A TV stand's case needs a rear panel that helps to keep it square and lets the players' leads out, with plugs up to 45 mm wide and 20 mm thick. The opening is 1,463 x 306 mm, with a groove 4 mm wide and 6 mm deep on all four sides; measured from its centre, two dividers stand in front at x ±287.5 with pilots for 3.5 mm screws at heights of ±64. A shelf ends 25 mm in front of the panel, at or within about 32 mm of mid-height, with a player above it and another below; 10,000 panels are needed a year.

Grooves hold all four edges, so a thin board is enough: 3 mm MDF, sawn to 1,474 x 317 mm. That laps 5.5 mm into each 6 mm groove and leaves 0.5 mm at each edge, so the panel slides in without jamming. It also has 1 mm of play across its thickness, which is why four screws tie it to the dividers through 4 mm holes.

The cable hole is 55 mm across, enough for the 45 mm plug, and sits at the centre. Leads from above and below the shelf reach it through the 25 mm gap, so one hole serves both players. The router cuts all five holes in one setting, and varnish seals the board.

CAD program (CadQuery, mm):

```python
"""Back."""

import cadquery as cq

WIDTH = 1499
CASE_H = 350
BAY_W = 560
DECK_T = 22
SIDE_T, DIVIDER_T = 18, 15
BACK_T = 3
BACK_LAP = 5.5
CABLE_D = 55
BACK_SCREW_CLEAR = 4
BACK_SCREWS = (-64, 64)
INNER_W, INNER_H = WIDTH - 2 * SIDE_T, CASE_H - 2 * DECK_T
BACK_W, BACK_H = INNER_W + 2 * BACK_LAP, INNER_H + 2 * BACK_LAP
DIVIDER_X = (BAY_W + DIVIDER_T) / 2
BOTH = (-1, 1)
BACK_FIXING = [(s * DIVIDER_X, y) for s in BOTH for y in BACK_SCREWS]

back = (
    cq.Workplane("XY")
    .rect(BACK_W, BACK_H)
    .extrude(-BACK_T)
    # screw holes
    .faces(">Z")
    .workplane(origin=(0, 0, 0))
    .pushPoints(BACK_FIXING)
    .hole(BACK_SCREW_CLEAR)
    # cable hole
    .faces(">Z")
    .workplane(origin=(0, 0, 0))
    .hole(CABLE_D)
)

result = back
```
